This part sets a pipette's volume: turned by the dial, it climbs or sinks in a fixed brass nut (M8 × 1.25, 6.5 mm thick), and its lower end is the upper stop for the plunger. With the nut's top face as zero, a parallel hexagonal socket of 10.04 mm across flats turns it from +3.5 to +20.9; a Ø3 rod runs through its middle, and the rod's Ø6 shoulder presses up against its lower end with 2 to 7 N. It needs 14.1 mm of travel between hard stops on the nut's two faces, the lower stop being a separate ring of Ø9 × 2.8 mm with a 6.00 bore. Dial torque is up to 40 N mm; 20,000 a year.

A hollow screw with a hexagonal head suits turning from 10 mm hexagon bar in stainless 303: the bar's own flats become the head and need no milling. The head is 6.5 mm high, so 3 mm of it is still in the socket at the lowest setting. Play of 0.04 mm across flats lets it slide, at the price of about 1° of lost motion, or 3° with bar at its lower limit of 9.91 mm.

Between head and ring the shank is 20.6 mm long: 6.5 of nut and 14.1 of travel. A relief of Ø6.3 × 2.5 under the head lets the head land flat on the nut. At the lowest setting it lies inside the nut, where 4 mm of thread remains engaged.

The lower end is a Ø6.04 spigot, 3 mm long, pressed into the ring. It stands 0.2 mm proud, so the rod's shoulder meets the screw's own true face. The bore is 3.1 mm and opens to 3.5 from the relief upward.

CAD program (FreeCAD, mm):

```python
"""Volume screw, head up. Heights count from its lower end, which at the lowest setting lies 23.6 mm below the nut's top face."""

import math

import FreeCAD as App
import Part
from FreeCAD import Vector

PITCH = 1.25
PER_TURN = 100
LEAST, SETTING, MOST, SPARE = 200, 1000, 1250, 40  # the stops lie SPARE beyond the range, for tolerances and calibration
RISE, FALL = (MOST + SPARE - SETTING) / PER_TURN * PITCH, (SETTING - LEAST + SPARE) / PER_TURN * PITCH
NUT_H = 6.5
SCREW_D, SCREW_BORE, SCREW_CHAMFER, RELIEF_D, RELIEF_W = 8, 3.1, 0.5, 6.3, 2.5
SPIGOT_D = 6
SPIGOT_H = 3
SPIGOT_PRESS = 0.04
SCREW_L = FALL + NUT_H + RISE + SPIGOT_H
HEAD_AF = 10
HEAD_D = 11
HEAD_H = 6.5
HEAD_BORE = 3.5


def section(*points):
    """Half section of a round piece, from (radius, height) points."""
    return Part.Face(Part.makePolygon([Vector(0, r, z) for r, z in points + points[:1]]))


r, spigot, relief, top = SCREW_D / 2, (SPIGOT_D + SPIGOT_PRESS) / 2, SCREW_L - RELIEF_W, SCREW_L + HEAD_H
screw = section((SCREW_BORE / 2, 0), (spigot - 0.2, 0), (spigot, 0.4), (spigot, SPIGOT_H), (r - SCREW_CHAMFER, SPIGOT_H), (r, SPIGOT_H + SCREW_CHAMFER), (r, relief), (RELIEF_D / 2, relief), (RELIEF_D / 2, SCREW_L),
                (HEAD_D / 2, SCREW_L), (HEAD_D / 2, top), (HEAD_BORE / 2, top), (HEAD_BORE / 2, relief), (SCREW_BORE / 2, relief - 0.12)).revolve(Vector(0, 0, 0), Vector(0, 0, 1), 360)

corner = HEAD_AF / 2 / math.cos(math.radians(30))
hexagon = Part.makePolygon([Vector(corner * math.cos(math.radians(60 * i)), corner * math.sin(math.radians(60 * i)), 0) for i in (0, 1, 2, 3, 4, 5, 0)])
screw = screw.common(Part.Face(hexagon).extrude(Vector(0, 0, top)))

result = screw
Part.show(result)
```
